- Body of a robot joint: holds gear, motor and brake plate, and carries the next link on a side port. 9,000 a year.
- Datum: output face z = 0, joint axis z, port toward +x.
- Gear: 110 mm across, seated at z = 42, with twelve M4 on a 102 mm circle from 15° and a 79 x 1.5 O-ring.
- Motor bearing 52 x 7 from z = 42. Stator 85 x 16 from z = 57, bonded, its windings 5.5 mm longer each end; leads rise at 243°.
- Brake plate: 109.6 mm, at z = 84.5, four M3 on a 100 mm circle at 60, 120, 205 and 300°.
- Port: axis z = 65.35, face at x = 70.5. Takes a 109.94 x 5 spigot, ten M4 on a 99 mm circle (every 30° except at ±z) and a radial M2.5 lock screw at +z, 2.5 mm in. A power pair and a data pair of wires pass through it from the brake plate's edge at 0°.
- Cap gasket plane: crosses the axis at z = 102.85, rises 21° toward the port.
- Seal ring: bore 112.6 mm, up to z = 7.5.
- Output flange: collar up to z = 2.4. The hexagon screws on it, with heads up to z = 6, are turned by a spanner from the side.
- Torque 150 N m, 282 in emergency stops. IP54.

At 9,000 a year a gravity die pays, and it forms the barrel, port and inner pocket that milling would have to dig out of a block. I use A356 as cast. Because it is not heat treated, the gear's M4 threads are 12.1 mm deep and the port's 10 mm.

The barrel is 116 mm across, 3 mm thick round the gear but only 1.8 mm where the port's bore runs up to it, and blends into the port with 12 mm. A web from z = 42 to 50.5 holds the motor bearing, and the thicker ring outside it takes the gear's screws. Twelve M4 at about 3.7 kN hold 12 x 3,750 x 0.15 x 0.051 = 344 N m by friction, above the 282 of an emergency stop.

A sleeve about 3.2 mm thick at its top holds the stator and takes its heat. The pocket round it has 1.5° of draft, and its floor at z = 57.5 stays clear of the gear's screw holes, which end at 55.2. Bores, seats and the three end faces are machined in the casting.

CAD program (CadQuery, mm):

```python
"""Large housing."""

from math import dist, radians, tan
import cadquery as cq

BOND = 0.025
BEARING_PLAY = 0.012
LEAD_IN = 0.5
PITCH = {3: 0.5, 4: 0.7}
TAP_RUN_OUT = 1.6  # pitches of drilled hole under a thread
CORE_DRAFT = 1.5
SPIGOT, LIP = 5, 3
NOSE, NOSE_STEP = 6.5, 1.7  # a spanner passes between collar and nose
PORT_STEP = 0.3
LOCK_HOLE = 2.6
LOCK_SEAT = 6
LOCK_SINK = 0.8
SLEEVE_WALL = 3.2
POST_D = 7
POST_THREAD = 7
LEAD_SLOT = 10
MAGNET_OVERHANG = 2
CLUTCH_TO_PLATE = 9.5

r, axis, port, blend, seam, rim, rim_slant = 58, 65.35, 70.5, 12, 7.5, 37.5, 21
cap_screw_r = 50
m, seam_r, seam_spread, seam_thread, port_bore = 4, 49.5, (-60, -30, 0, 30, 60), 10, 43
gear_r, gear_z, gear_len = 55, 8, 34
gear_screws, gear_screw_r, gear_thread = 12, 51, 12.1
seat_seal, seal_groove = (79, 1.5), (2, 1.2)
bearing, web, pocket_depth, sill_h = (40, 52, 7), 8.5, 28, 3.5
stator_r, stack, coil_h, stator_rim = 42.5, 16, 5.5, 2.2
shoulder_h = 0
posts, leads_at = (60, 120, 205, 300), 243

spigot_r = r - LIP
nose_r = r - NOSE_STEP
seat_z = gear_z + gear_len
floor_z = seat_z + web
stator_z = floor_z + 1 + coil_h
rotor_top = stator_z + stack + MAGNET_OVERHANG
clutch_z = rotor_top + shoulder_h
plate_z = clutch_z + CLUTCH_TO_PLATE
sleeve_r = stator_r + SLEEVE_WALL
bearing_seat_r = bearing[1] / 2 + BEARING_PLAY
lip_r = bearing[1] / 2 - 1.5
coil_r = stator_r - stator_rim + 1
seam_angles = [side + a for side in (90, 270) for a in seam_spread]
port_plane = cq.Plane(origin=(port, 0, axis), xDir=(0, 0, 1), normal=(1, 0, 0))
rim_plane = cq.Plane(cq.Location((0, 0, axis + rim), (0, 1, 0), -rim_slant))


def round_about(radius, angles):
    """Places on a circle, each with its x outward."""
    return [cq.Location((0, 0, 0), (0, 0, 1), a) * cq.Location((radius, 0, 0)) for a in angles]


def chamfered(corners):
    """The points of a closed outline whose corners are (r, z) or (r, z, chamfer)."""
    points = []
    for before, corner, after in zip(corners[-1:] + corners, corners, corners[1:] + corners[:1]):
        if len(corner) == 2:
            points.append(corner)
            continue
        x, z, size = corner
        for other in (before, after):
            share = size / dist((x, z), other[:2])
            points.append((x + (other[0] - x) * share, z + (other[1] - z) * share))
    return points


def turned(corners):
    return cq.Workplane("XZ").polyline(chamfered(corners)).close().revolve(360, (0, 0, 0), (0, 1, 0))


def turned_ring(inner, outer, low, high):
    return turned([(inner, low), (outer, low), (outer, high), (inner, high)])


def drafted(radius, height, angle=CORE_DRAFT):
    """The radius of a cone that widens from radius over height."""
    return radius + height * tan(radians(angle))


def tapped_holes(places, size, depth):
    thread = places.circle(size / 2).extrude(-depth)
    drill = places.circle((size - PITCH[size]) / 2).extrude(-(depth + TAP_RUN_OUT * PITCH[size]))
    return thread.union(drill)


def seam_recess(body):
    """The female half of a seam: recess, ring of threads and the lock screw's seat."""
    mouth = [(-SPIGOT, 0), (-SPIGOT, spigot_r), (-0.3, spigot_r), (0, spigot_r + 0.3), (0, 0)]
    recess = (
        cq.Workplane("XZ", origin=(port, 0, axis))
        .polyline(mouth).close()
        .revolve(360, (0, 0, 0), (1, 0, 0))
    )
    threads = (
        cq.Workplane(port_plane)
        .workplane(offset=-SPIGOT)
        .pushPoints(round_about(seam_r, seam_angles))
    )
    lock = cq.Workplane("XY", origin=(port - SPIGOT / 2, 0, axis + r - LOCK_SINK))
    return (
        body.cut(recess)
        .cut(tapped_holes(threads, m, seam_thread))
        .cut(lock.circle(LOCK_SEAT / 2).extrude(6))
        .cut(lock.circle(LOCK_HOLE / 2).extrude(-LIP))
    )


def housing_skin():
    """Barrel and port with their blend."""
    barrel = cq.Workplane(
        cq.Plane(origin=(0, 0, axis), xDir=(-1, 0, 0), normal=(0, 0, 1))
    ).cylinder(4 * r, r)
    branch = cq.Workplane(port_plane).workplane(offset=-port).circle(r - PORT_STEP).extrude(2 * r)
    return (
        barrel.union(branch)
        .edges().filter(lambda e: e.geomType() not in ("CIRCLE", "LINE"))
        .fillet(blend)
        .cut(cq.Workplane(port_plane).rect(8 * r, 8 * r).extrude(4 * r))
        .cut(cq.Workplane(rim_plane).rect(8 * r, 8 * r).extrude(4 * r))
        .cut(cq.Workplane("XY", origin=(0, 0, NOSE)).rect(8 * r, 8 * r).extrude(-4 * r))
    )


def housing_pocket():
    """The cast room round the motor's sleeve, between the plate's posts, with the slot for the motor's leads."""
    top, depth, floor = 2 * axis + 10, pocket_depth, plate_z + 1 - pocket_depth
    wall_r = drafted(spigot_r - 1.4, -depth)
    inner = drafted(sleeve_r, depth)
    room = turned([
        (inner, floor, 1), (wall_r, floor, 1), (spigot_r - 1.4, plate_z + 1),
        (drafted(spigot_r - 1.4, top - plate_z, 0.7), top), (0, top),
        (0, plate_z + 1), (sleeve_r, plate_z + 1),
    ])
    pillars = (
        cq.Workplane("XY", origin=(0, 0, floor))
        .pushPoints(round_about(stator_r, posts))
        .rect(r - stator_r, 2 * drafted(POST_D / 2, depth), centered=(False, True))
        .extrude(depth, taper=CORE_DRAFT)
    )
    slot = (
        cq.Workplane("XY", origin=(0, 0, plate_z + 2))
        .pushPoints(round_about(stator_r - 6, [leads_at]))
        .rect(SLEEVE_WALL + 8.5, LEAD_SLOT, centered=(False, True))
        .extrude(-(plate_z + 2 - stator_z - stack), taper=CORE_DRAFT)
    )
    return room.cut(pillars).union(slot)


def port_throat():
    """The cast bore of the port, open to the motor's pocket above the web."""
    cone = cq.Solid.makeCone(
        drafted(port_bore, SPIGOT - port), drafted(port_bore, SPIGOT + 30), port + 30,
        pnt=cq.Vector(0, 0, axis), dir=cq.Vector(1, 0, 0),
    )
    sill = seat_z + gear_thread + sill_h  # covers the gear's screws
    barrel = turned([
        (0, 0), (r - 1.2, 0), (r - 1.2, sill), (sleeve_r + 1, sill + 1),
        (sleeve_r + 1, 3 * axis), (0, 3 * axis),
    ]).rotate((0, 0, 0), (0, 0, 1), 180)
    return cq.Workplane(obj=cone).cut(barrel)


bearing_w = bearing[2]
bores = [
    (0, 0), (gear_r + 0.3, 0), (gear_r + 0.3, NOSE), (gear_r, NOSE + 0.3), (gear_r, seat_z), (bearing_seat_r, seat_z, LEAD_IN),
    (bearing_seat_r, seat_z + bearing_w), (lip_r, seat_z + bearing_w), (lip_r, floor_z), (coil_r, floor_z), (coil_r, stator_z),
    (stator_r + BOND, stator_z), (stator_r + BOND, plate_z, LEAD_IN), (spigot_r, plate_z), (spigot_r, 3 * axis), (0, 3 * axis)]
seal_r, (seal_w, seal_depth) = sum(seat_seal) / 2, seal_groove
gear_holes = cq.Workplane("YX", origin=(0, 0, seat_z)).polarArray(gear_screw_r, 180 / gear_screws, 360, gear_screws)
post_holes = cq.Workplane("XY", origin=(0, 0, plate_z)).pushPoints(round_about(cap_screw_r, posts))

body = (
    housing_skin()
    .cut(housing_pocket())
    .cut(port_throat())
    .cut(turned(bores))
    .cut(turned_ring(nose_r, 2 * r, 0, seam))
    .cut(turned_ring(seal_r - seal_w / 2, seal_r + seal_w / 2, seat_z, seat_z + seal_depth))
    .cut(tapped_holes(gear_holes, m, gear_thread))
    .cut(tapped_holes(post_holes, 3, POST_THREAD))
)

result = seam_recess(body)
```
